- Front wall of a narrow belt compartment on a flail mower's deck. It keeps grass and stones off the belts, and braces the two plates beside it.
- Datum: the rotor's axis.
- The two upright plates stand 46 mm apart. The inner one ends above in an arc of 142 mm radius round the axis. The outer one has its lower front corner 119 mm ahead and 123.5 mm below.
- A removable pan closes the bottom: floor 127 mm below the axis, with a screw tab that reaches 109 mm ahead.
- The rotor's pulley (56 mm radius) and a bearing plate (76 mm to each side) must drop out downward.
- Loads: thrown stones and knocks from the ground.
- 300 a year.

Low down there is only a 10 mm window for this wall, between the pan's tab and the outer plate's corner. A 3 mm sheet fits there, from 112.5 to 115.5 mm ahead of the axis. That leaves 3.5 mm to the tab and 36.5 mm to the bearing plate as it drops.

The wall rises straight from 3.5 mm above the pan's floor. It then bends back by 47° and ends at the edge of the inner plate's arc, near its top. One bend is enough, and the slope keeps the closed space small.

It is a strip of mild steel, 46 mm wide, so it fits between the two plates without flanges. Both long edges are welded, which closes the joints and braces the plates against knocks. It is laser-cut, bent on the press brake and coated with the deck.

CAD program (CadQuery, mm):

```python
"""Bay front, in side view: the front is at -x, y points up, and the rotor's axis is at (-228, 172). z runs from the outer plate to the inner one."""

from math import atan2, cos, pi, sin, tan
import cadquery as cq

MEDIUM, PLATE = 3, 4
RADIUS = 3
WALL_Y = 272
SKID_Z = 42
END_Y = 222
END_OUT = END_Y + PLATE
BAY_FLOOR = SKID_Z + 6.5
BAY_FRONT = [(-267, 311), (-342, 240), (-342, BAY_FLOOR)]

# The middle line of the bent sheet runs through BAY_FRONT
top, bend, foot = BAY_FRONT
width = WALL_Y - END_OUT
half = MEDIUM / 2
slope = atan2(top[1] - bend[1], top[0] - bend[0])
dx, dy = half * sin(slope), half * cos(slope)
rise = half * tan((pi / 2 - slope) / 2)

outer = (bend[0] - half, bend[1] + rise)
inner = (bend[0] + half, bend[1] - rise)

result = (
    cq.Workplane("XY")
    .polyline([
        (top[0] - dx, top[1] + dy),
        outer,
        (foot[0] - half, foot[1]),
        (foot[0] + half, foot[1]),
        inner,
        (top[0] + dx, top[1] - dy),
    ])
    .close()
    .extrude(width)
    .edges(cq.selectors.NearestToPointSelector((*inner, width / 2)))
    .fillet(RADIUS)
    .edges(cq.selectors.NearestToPointSelector((*outer, width / 2)))
    .fillet(RADIUS + MEDIUM)
)
```
